Between a robot's roll axis J4 and bend axis J5, which cross at the datum point, one part joins two reducers and houses bevel gears of 47 mm cone distance in grease. J4's output (170 mm, twelve M10 and an 8 mm dowel on 136 mm) meets it 261 mm behind the datum, and J5's (100 mm recess, same screws and dowel) 60 mm to one side. A bearing cartridge enters from behind (100 mm flange 12 mm thick, four M5 on 86 mm; 74 mm body, 38 mm long, then 65 mm across to 72 mm behind the datum), and a bearing sleeve sits 52 mm to the other side (55 mm spigot, eight M5 on 72 mm). The tilting housing swings ±125° round it and leaves 63 mm of radius about J5, widening to 86 mm from 30 mm out on the J5 reducer's side, and 50 mm about the neck near the datum. Either axis peaks at 3.5 kN m; 300 a year.

The gears need a ball-shaped room, and the swinging housing allows only 63 mm outside it. I make the ball 61 mm in radius outside and 51 inside, which clears the 47 mm gears.

Just behind it the throat is held to 96 mm so that the housing can swing. Its bore is 74 mm, because the shafts' gears must pass through from behind. There, 3.5 kN m over 56,200 mm³ gives 62 MPa, which ductile iron bears with ample reserve.

From there the neck grows to 110 mm and runs into a 200 mm flange for J4, backed by four ribs. A 166 mm flange faces J5 and has a 100 mm spigot.

Both axes lie in one plane, so the mould parts there, and one core with three prints forms the whole inside. Grease enters under the ball and leaves on top of the neck. A pad on the neck has two M6 threads.

The model, in CadQuery:

```python
"""Wrist body."""

import math
import cadquery as cq

SIDES = {"+X": (1, 0, 0), "-X": (-1, 0, 0), "+Y": (0, 1, 0), "-Y": (0, -1, 0), "+Z": (0, 0, 1), "-Z": (0, 0, -1)}


def polar(radius, angle, centre=(0, 0)):
    return centre[0] + radius * math.cos(math.radians(angle)), centre[1] + radius * math.sin(math.radians(angle))


def ring(radius, count, start=0, centre=(0, 0)):
    return tuple(polar(radius, start + 360 * k / count, centre) for k in range(count))


def gauge_hole(side, level, at):
    """Each axis has one on either link; at its zero they stand side by side, and take the two pins of the zeroing gauge."""
    return side, level, [at], 6, 8, "ream"


AXIS = (0, 0)
PITCH = {3: 0.5, 4: 0.7, 5: 0.8, 6: 1, 8: 1.25, 10: 1.5, 12: 1.75, 16: 2}
STOCK = 3  # left on cast faces for machining
LEAD = 0.5  # lead-in chamfer of seats, spigots and shaft ends
SLIP = 0.04
SEAT = 0.07  # the circle-milled seat of a bought unit is so much over its nominal size
DRILL_POINT = 140
TAP_RUNOUT, REAM_RUNOUT = 3, 2  # drilled deeper by so many pitches, or millimetres
DOWEL = 8
SHIM = 1
SMALL_PLUG = (8, 1)  # thread and pitch
FOREARM_LENGTH = 1285
OUTPUT_D, OUTPUT_BOLTS, OUTPUT_DOWEL = 170, ring(68, 12, 15), (68, 0)  # of the wrist's reducers
J4_FACE = 1024
WRIST_BACK, WRIST_FLANGE_D, NECK_D, THROAT_D = J4_FACE - FOREARM_LENGTH, 200, 110, 96
BALL_R, BALL_ROOM_R, THROAT_BORE, J5_FACE, J5_FLANGE_D = 61, 51, 74, 60, 166
J5_FLANGE_BACK, THROAT_BLEND = 31, 10
SMALL_BACK = 36 + SHIM
NOSE_D, NOSE = 55, 15
PILOT_LEVEL = WRIST_BACK - 3
SLEEVE_LEVEL = -SMALL_BACK - NOSE
J5_SPIGOT_D, J5_SPIGOT, J5_MOUTH_D = 100, 3, 76
NECK_PAD, NECK_PAD_LEVEL = (-134, 0), -NECK_D / 2 - 2
NECK_RIB = ((40, -180, 13), (92, WRIST_BACK + 27, 7))  # foot and tip: radius, front, half thickness
NECK_BOSS_D, NECK_BOSS = 14, 17  # in the grease room, from the pad's face: they keep these open threads blind

# seats: side, level, centre, diameter, depth
WRIST_PILOT = ("-X", PILOT_LEVEL, AXIS, OUTPUT_D + SEAT, 3)
CARTRIDGE_SEATS = [("-X", WRIST_BACK, AXIS, 102, 13), ("-X", WRIST_BACK + 13, AXIS, THROAT_BORE, 40)]
SLEEVE_SEAT = ("-Y", SLEEVE_LEVEL, AXIS, NOSE_D, 13)

# holes: side, level, points, diameter, depth, kind and, for a fine thread, pitch
SLEEVE_TAPS = ("-Y", SLEEVE_LEVEL, ring(36, 8, 22.5), 5, 14.5, "tap")
J4_OUTPUT_TAPS = ("-X", WRIST_BACK, OUTPUT_BOLTS, 10, 18, "tap")
J5_OUTPUT_TAPS = ("+Y", J5_FACE, OUTPUT_BOLTS, 10, 18, "tap")
WRIST_DOWELS = [("-X", WRIST_BACK, [OUTPUT_DOWEL], DOWEL, 11, "ream"), ("+Y", J5_FACE, [OUTPUT_DOWEL], DOWEL, 11, "ream")]
CARTRIDGE_TAPS = ("-X", WRIST_BACK + 13, ring(43, 4, 45), 5, 12, "tap")
NECK_TAPS = ("-Y", NECK_PAD_LEVEL, ring(11, 2, 90, NECK_PAD), 6, 9, "tap")  # for a dress-pack bracket
WRIST_PORTS = [
    (side, level, [at], SMALL_PLUG[0], 17, "tap", SMALL_PLUG[1])
    for side, level, at in (("-Z", -BALL_R - 1, AXIS), ("+Z", NECK_D / 2 + 4, (-176, 0)))
]
WRIST_ZEROS = [gauge_hole("-Z", -WRIST_FLANGE_D / 2, (WRIST_BACK + 10, 0)), gauge_hole("-Z", -J5_FLANGE_D / 2, (0, 49))]  # J4 and J5


def point(side, level, at=AXIS):
    u, v = at
    return {"X": (level, u, v), "Y": (u, level, v), "Z": (u, v, level)}[side[-1]]


def spot(side, level, at=AXIS):
    """A place on a face, with z pointing to that side."""
    return cq.Location(cq.Plane(point(side, level, at), (0, 1, 0) if side[1] == "X" else (1, 0, 0), SIDES[side]))


def outline(points):
    """A polygon through (u, v) or (u, v, corner radius)."""
    shape = cq.Sketch().face(cq.Wire.makePolygon([cq.Vector(p[0], p[1], 0) for p in points], close=True))
    for u, v, radius in (p for p in points if len(p) > 2):
        shape = shape.reset().vertices(cq.selectors.NearestToPointSelector((u, v, 0))).fillet(radius)
    return shape.reset()


def slab(d, start, end, *centres):
    """Round slabs along Y."""
    return cq.Workplane("XZ", origin=(0, start, 0)).pushPoints(centres or [AXIS]).circle(d / 2).extrude(start - end)


def spin(points, side, level=0, centre=AXIS):
    """Revolves (radius, level) or (radius, level, corner radius), closed to the axis."""
    closed = [(0, points[0][1])] * bool(points[0][0]) + list(points) + [(0, points[-1][1])] * bool(points[-1][0])
    body = cq.Workplane("XZ").placeSketch(outline(closed)).revolve(360, (0, 0, 0), (0, 1, 0))
    return cq.Workplane(obj=body.val().moved(spot(side, level, centre)))


def drilled(d, depth, kind, pitch=None):
    """Diameter and depth of the drill that goes first."""
    if kind == "tap":
        pitch = pitch or PITCH[d]
        return round(d - pitch + 0.01, 1), depth + TAP_RUNOUT * pitch
    return d - 0.2, depth + REAM_RUNOUT


def drill(body, *patterns):
    tools = []
    for side, level, points, wide, deep, *thread in patterns:
        d, depth = drilled(wide, deep, *thread)
        tip = d / 2 / math.tan(math.radians(DRILL_POINT / 2))
        steps = [(wide / 2, 0), (wide / 2, -deep), (d / 2, -deep), (d / 2, -depth), (0, -depth - tip)]
        tools += [spin(steps, side, level, at).val() for at in points]
    return body.cut(cq.Workplane().newObject(tools))


def bore(body, *seats):
    for side, level, centre, d, depth in seats:
        body = body.cut(spin([(d / 2 + LEAD, 0), (d / 2, -LEAD), (d / 2, -depth)], side, level, centre))
    return body


def wrist_skin():
    neck = NECK_D / 2
    skin = spin([(WRIST_FLANGE_D / 2, PILOT_LEVEL), (WRIST_FLANGE_D / 2, WRIST_BACK + 24, 5), (neck, WRIST_BACK + 30, 16), (neck, -108, 40), (THROAT_D / 2, -78, 40), (THROAT_D / 2, 0)], "+X")
    skin = skin.union(spin([(0, J5_FLANGE_BACK - 8), (J5_FLANGE_D / 2, J5_FLANGE_BACK, 4), (J5_FLANGE_D / 2, J5_FACE + J5_SPIGOT)], "+Y"))
    # the seam between throat and flange is the only one that is neither straight nor round
    skin = skin.edges().filter(lambda e: e.geomType() not in ("LINE", "CIRCLE") and e.Center().x < -1).fillet(THROAT_BLEND)
    skin = (
        skin.union(cq.Workplane("XY").sphere(BALL_R))
        .cut(slab(90, SLEEVE_LEVEL, SLEEVE_LEVEL - 10))
        .union(slab(90, SLEEVE_LEVEL, 0))
    )
    for _, level, points, *_ in WRIST_PORTS:
        skin = skin.union(spin([(12, 0.85 * level), (9, level)], "+Z", 0, points[0]))
    back = WRIST_BACK + 10
    for way in (1, -1):  # four ribs from the flange to the neck
        upright = [
            outline([(back, -half, 4), (x, -half, 4), (x, half, 4), (back, half, 4)]).moved(cq.Location((0, 0, way * z)))
            for z, x, half in NECK_RIB
        ]
        level = [
            outline([(back, -half), (x - 2, -half, 3), (x, 0), (x - 2, half, 3), (back, half)]).moved(cq.Location((0, 0, way * y)))
            for y, x, half in NECK_RIB
        ]
        skin = skin.union(cq.Workplane("XY").placeSketch(*upright).loft())
        skin = skin.union(cq.Workplane("XZ").placeSketch(*level).loft())
    return skin.union(spin([(24, -45), (21, NECK_PAD_LEVEL)], "+Y", 0, NECK_PAD))


def wrist_room():
    seat = THROAT_BORE / 2 - STOCK
    return (
        spin([(seat, WRIST_BACK - 15), (seat, WRIST_BACK + 48), (45, WRIST_BACK + 60, 8), (45, -125, 20), (THROAT_BORE / 2, -95, 20), (THROAT_BORE / 2, 0)], "+X")
        .union(cq.Workplane("XY").sphere(BALL_ROOM_R))
        .union(slab(J5_MOUTH_D, 0, J5_FACE + 15))
        .cut(slab(2 * BALL_R, -BALL_R, SLEEVE_LEVEL + 12.5))
        .union(slab(NOSE_D - 2 * STOCK, -BALL_R - 10, 0))
        .cut(slab(NECK_BOSS_D, NECK_PAD_LEVEL, NECK_PAD_LEVEL + NECK_BOSS, *ring(11, 2, 90, NECK_PAD)))
    )


def make_wrist_body():
    body = wrist_skin().cut(wrist_room())
    around_spigot = (
        cq.Workplane("XZ", origin=(0, J5_FACE, 0))
        .circle(J5_FLANGE_D / 2 + 1)
        .circle((J5_SPIGOT_D - SLIP) / 2)
        .extrude(-2 * STOCK)
    )
    body = body.cut(around_spigot)
    body = bore(body, WRIST_PILOT, *CARTRIDGE_SEATS, SLEEVE_SEAT)
    return drill(body, SLEEVE_TAPS, J4_OUTPUT_TAPS, J5_OUTPUT_TAPS, *WRIST_DOWELS, CARTRIDGE_TAPS, NECK_TAPS, *WRIST_PORTS, *WRIST_ZEROS)


result = make_wrist_body()
```
